The sprung drive unit of a driverless truck swings about 3° on a pin that must be greased and, when worn, pulled out sideways in the field. Measured from the pin's middle, two bronze bushes of 25 bore run from 54 to 80 on each side, each with a grease groove at 68, and two fixed lugs with 25 mm bores lie from 86.3 to 101.3, each with an M8 cross thread at mid-thickness for a dog-point screw of 5.5. With the wheel steered across, each bush can press with 6 kN; floors are dusty, nothing may stand out beyond the lugs except a grease nipple's head, and 200 are needed a year.

Wear decides this pin more than strength. On 25 x 26 of bush, 6 kN is 9 MPa, which greased bronze takes. If the lug took the whole 6 kN at a lever of 27, the pin would bend at 6000 x 27 / 1519 = 107 MPa, or about 135 where the grease hole crosses it, low for 42CrMo4. It is turned, induction-hardened and ground to 24.92, so it slides through both lugs by hand.

The length is 202.6, flush with the lugs. Each end has a 12 mm well, 3 deep, that sinks an M6 nipple. Behind it a 5 mm bore leads in to a 3 mm cross hole at 68, right at the bush's groove. With the nipple out, its thread takes a puller.

At 93.8, the middle of each lug, a drilled pocket 8 across and 3 deep receives the set screw's point. This stops the pin from turning or creeping, so the movement stays in the bushes.

CAD program (CadQuery, mm):

```python
"""Pivot pin."""

import math
import cadquery as cq

NIPPLE_WELL_D = 12
NIPPLE_WELL = 3
NIPPLE_THREAD = 14
GREASE_HOLE_D = 3
PIVOT_D = 25
PIVOT_HALF = 80
PIVOT_LUG_X = 86.3
PIVOT_T = 15
PIVOT_PIN, PIVOT_POCKET, PIVOT_GREASE = PIVOT_D - 0.08, (8, 3), 12
PITCH = {6: 1}
SIDES = (-1, 1)


def tan(angle):
    return math.tan(math.radians(angle))


def drilled(d, depth):
    """Blind holes that end in the drill's point."""
    return (
        cq.Workplane("XZ")
        .polyline([(0, 0), (d / 2, 0), (d / 2, -depth), (0, -depth - d / 2 * tan(31))])
        .close()
        .revolve(360, (0, 0), (0, 1))
    )


def core(d):
    return d - PITCH[d]


def greased_pin(d, half, groove, screw, pocket):
    """Each end has a sunk nipple, a way from it to a bush's groove, and a pocket for a set screw; the nipple's thread also takes a puller"""
    pin = cq.Workplane("XY").cylinder(2 * half, d / 2).faces("|Z").edges().chamfer(1)

    bore = (
        drilled(NIPPLE_WELL_D, NIPPLE_WELL)
        .union(cq.Workplane("XY").circle(6 / 2).extrude(-NIPPLE_THREAD))
        .union(drilled(core(6), half - groove + GREASE_HOLE_D))
        .translate((0, 0, half))
    )
    pin = pin.cut(bore).cut(bore.mirror("XY"))

    grease_holes = (
        cq.Workplane("YZ")
        .pushPoints([(0, s * groove) for s in SIDES])
        .circle(GREASE_HOLE_D / 2)
        .extrude(d, both=True)
    )
    pin = pin.cut(grease_holes)

    screw_pocket = drilled(*pocket).rotate((0, 0, 0), (1, 0, 0), -90)
    for s in SIDES:
        pin = pin.cut(screw_pocket.translate((0, d / 2, s * screw)))
    return pin


PIVOT_PIN_SIZES = PIVOT_PIN, PIVOT_LUG_X + PIVOT_T, PIVOT_HALF - PIVOT_GREASE, PIVOT_LUG_X + PIVOT_T / 2, PIVOT_POCKET

result = greased_pin(*PIVOT_PIN_SIZES)
```
